- Carries a track sprocket's shaft, so that track tension never reaches the gearbox.
- Datum: the outer face of the body's side, where the housing sits. The side is 8 mm thick with an opening of at least 80.3 mm. Behind it the gearbox has a locating recess, 80 mm across and 4 deep, and four M8 threads on a 100 mm circle.
- Shaft: 25 mm, in two 6205 bearings (25 × 52 × 15).
- Sprocket: its middle is 94 mm out. Its hub flange, 100 mm across, begins 78 mm out.
- A 35 × 52 × 7 shaft seal keeps mud out at the outer end.
- Load: up to 3.3 kN across the shaft at the sprocket.
- Two a machine, 300 a year. Mass counts.

The sprocket overhangs, so the outer bearing goes as far out as the seal and the hub allow. The housing ends at 73 mm, 5 short of the hub flange. The bearings' middles lie at 4.5 and 55.5 mm. At 3.3 kN the outer one carries 3.3 × 89.5 / 51 = 5.8 kN.

I turn it from 6061-T6 bar and anodise it. The body, 68 mm outside and 46 inside, sees only about 11 MPa at the flange, so steel would add mass for nothing. Both seats are 51.98 mm. The outer one has 8 mm of wall and runs through to take the seal as well.

A spigot of 79.95 mm, 11 long, passes the side and enters the gearbox recess by 3 mm, which centres the shaft on the gears. The flange is 120 mm across and 12 thick, with four 9 mm holes. Between screw heads and body there is room for a socket.

CAD program (build123d, mm):

```python
"""Drive housing."""

import math
from build123d import *

CLEAR = {4: 4.5, 5: 5.5, 6: 6.6, 8: 9, 10: 11, 12: 12.5, 16: 17}
DRIVE_BEARING = (25, 52, 15)  # 6205
DRIVE_BEARING_ZS = (-3, 48)
DRIVE_SEAT_D = 51.98
SPIGOT_D, SPIGOT_L, DRIVE_PCD = 80, 11, 100
HOUSING_FLANGE_D, HOUSING_FLANGE_T, HOUSING_D, HOUSING_L, HOUSING_BORE = 120, 12, 68, 73, 46
UP = (Align.CENTER, Align.CENTER, Align.MIN)
Z = Vector(0, 0, 1)


def polar(r, angle):
    return r * math.cos(math.radians(angle)), r * math.sin(math.radians(angle))


def rims(part, *spots):
    """The round edges about z at each (diameter, z)."""
    return [e for e in part.edges().filter_by(GeomType.CIRCLE) if any(abs(2 * e.radius - d) < 0.005 and (e.arc_center - Z * z).length < 0.005 for d, z in spots)]


def rod(d, low, high, mode=Mode.ADD):
    with Locations((0, 0, low)):
        Cylinder(d / 2, high - low, align=UP, mode=mode)


DRIVE_HOLES = [polar(DRIVE_PCD / 2, 45 + 90 * k) for k in range(4)]

with BuildPart() as housing:
    rod(SPIGOT_D - 0.05, -SPIGOT_L, 0)
    rod(HOUSING_FLANGE_D, 0, HOUSING_FLANGE_T)
    rod(HOUSING_D, HOUSING_FLANGE_T, HOUSING_L)
    rod(HOUSING_BORE, -SPIGOT_L, HOUSING_L, Mode.SUBTRACT)
    rod(DRIVE_SEAT_D, -SPIGOT_L, DRIVE_BEARING_ZS[0] + DRIVE_BEARING[2], Mode.SUBTRACT)
    rod(DRIVE_SEAT_D, DRIVE_BEARING_ZS[1], HOUSING_L, Mode.SUBTRACT)
    chamfer(rims(housing, (SPIGOT_D - 0.05, -SPIGOT_L), (HOUSING_D, HOUSING_L), (HOUSING_FLANGE_D, 0), (HOUSING_FLANGE_D, HOUSING_FLANGE_T)), 1)
    chamfer(rims(housing, (DRIVE_SEAT_D, -SPIGOT_L), (DRIVE_SEAT_D, HOUSING_L)), 0.5)
    with Locations(*DRIVE_HOLES):
        Cylinder(CLEAR[8] / 2, HOUSING_FLANGE_T, align=UP, mode=Mode.SUBTRACT)

result = housing.part
```
